The folding arm of a spraying drone swings on a vertical steel pin. Its glass-filled nylon knuckle needs a bearing at each end of its hole. This is that bearing.

- Pin: 5.97 mm, ground.
- Hole in the knuckle: 8.0 mm, 23 mm long, shared by two bearings put in from opposite ends.
- Flat face round the hole: 13.6 mm across.
- The knuckle turns between two lugs 25 mm apart, centred on it. It must not rub on them, and should have little play up and down.
- Motion: 112° by hand, several times a day.
- Load: the unsupported arm tilts the knuckle with 3.3 N m. In flight a separate lock carries the arm.
- Dust, pesticide and wash water reach it, and nobody will oil it.
- 12,000 a year.

Brass C360 runs dry on steel at slow hand speed and turns quickly from bar, with bore and flange made in one chucking.

The body is 10 mm long, so the two bearings leave 3 mm between them. Their centres are 13 mm apart and 3.3 N m gives about 250 N on each. Over 6 x 10 mm that is 4 MPa, which is low for brass.

The outside is 8.08 mm, a press fit in the 8.0 mm hole, with a short taper to start it. The bore is reamed to 6.05 mm for 0.08 mm of clearance on the pin.

A 12 mm flange, 0.9 mm thick, keeps the nylon off the lugs. Two flanges and the knuckle make 24.8 mm in a 25 mm gap, so the arm has 0.2 mm of play in height.

CAD program (FreeCAD, mm):

```python
"""Hinge bush."""

import FreeCAD as App
import Part
from FreeCAD import Vector

BUSH_D, BUSH_L, BUSH_FLANGE_D, BUSH_FLANGE_T = 8, 10, 12, 0.9
BUSH_BORE = 6.05
BUSH_PRESS_D = BUSH_D + 0.08


def turned(points):
    """Round piece from its half section (r, z)."""
    section = Part.makePolygon([Vector(r, 0, z) for r, z in [*points, points[0]]])
    return Part.Face(section).revolve(Vector(0, 0, 0), Vector(0, 0, 1), 360)


out = BUSH_PRESS_D / 2
bush = turned([
    (BUSH_BORE / 2, BUSH_FLANGE_T),
    (BUSH_FLANGE_D / 2, BUSH_FLANGE_T),
    (BUSH_FLANGE_D / 2, 0),
    (out, 0),
    (out, 0.4 - BUSH_L),
    (out - 0.25, -BUSH_L),
    (BUSH_BORE / 2, -BUSH_L),
])

result = bush
Part.show(result)
```
